Four of these carry the cargo bay and head of a hotel robot above its computer compartment.

- They stand between two steel plates, each 3 mm thick, whose facing sides are 200 mm apart.
- Each plate has a 5.5 mm hole on the part's axis; the four axes form a rectangle of 224 x 190 mm.
- What stands on the upper plate weighs up to 25 kg with the goods.
- A guest may push with 35 N, 610 mm above the lower plate.
- Room: 24 x 24 mm about the axis, beside the computer's mounting ears.
- Fitters want places to tie or clip cables along the part.
- Yearly need: 6,000. There is no budget for a tool of its own.

A quarter of 25 kg is 61 N. The push makes 35 x 0.61 = 21 N m, which two uprights take over 190 mm, at 56 N each. So each carries 117 N at most, on a section of about 187 mm²: 0.6 MPa. Bending from the push adds a few MPa. Strength leaves the choice open, and the price of cutting and joining settles it.

I use standard 20 x 20 aluminium profile. It fits the room, and its slots, 6 mm at the mouth, take cable clips along the whole length. Its middle bore is 4.2 mm, the core size for M5, so the ends are tapped without drilling.

The profile is sawn to 200 mm and tapped 14 mm deep at both ends. An M5 x 12 screw through a 3 mm plate then holds by 9 mm of thread. The square sawn ends give the plates a broad seat.

The part in build123d (millimetres):

```python
"""Lower upright."""

from build123d import *

PLATE_T = 3
FLOOR_Z = 337
BAY_Z = 540
FLOOR_TOP = FLOOR_Z + PLATE_T
PROFILE, PROFILE_SLOT, PROFILE_BORE, PROFILE_TAP_L = 20, 6, 4.2, 14  # 20 x 20 profile, slot 6
LOWER_UPRIGHT_L = BAY_Z - FLOOR_TOP


def turned(points, angle):
    return [tuple(Vector(p).rotate(Axis.Z, angle))[:2] for p in points]


def profile_outline():
    """The section of the 20 x 20 profile with four slots."""
    half, mouth, lip, wide, core = PROFILE / 2, PROFILE_SLOT / 2, 1.8, 5.5, 4.2
    side = [(-half + 0.8, -half), (-mouth, -half), (-mouth, lip - half), (-wide, lip - half), (-wide, -wide - 1.3), (1.3 - core, -core)]
    side += [(-x, y) for x, y in side[::-1]]
    return [(round(x, 3), round(y, 3)) for turn in (0, 90, 180, 270) for x, y in turned(side, turn)]


length = LOWER_UPRIGHT_L

with BuildPart() as profile:
    with BuildSketch():
        Polygon(*profile_outline(), align=None)
        Circle(PROFILE_BORE / 2, mode=Mode.SUBTRACT)
    extrude(amount=length)
    with Locations((0, 0, 0), (0, 0, length)):
        Cylinder(5 / 2, 2 * PROFILE_TAP_L, mode=Mode.SUBTRACT)

result = profile.part
```
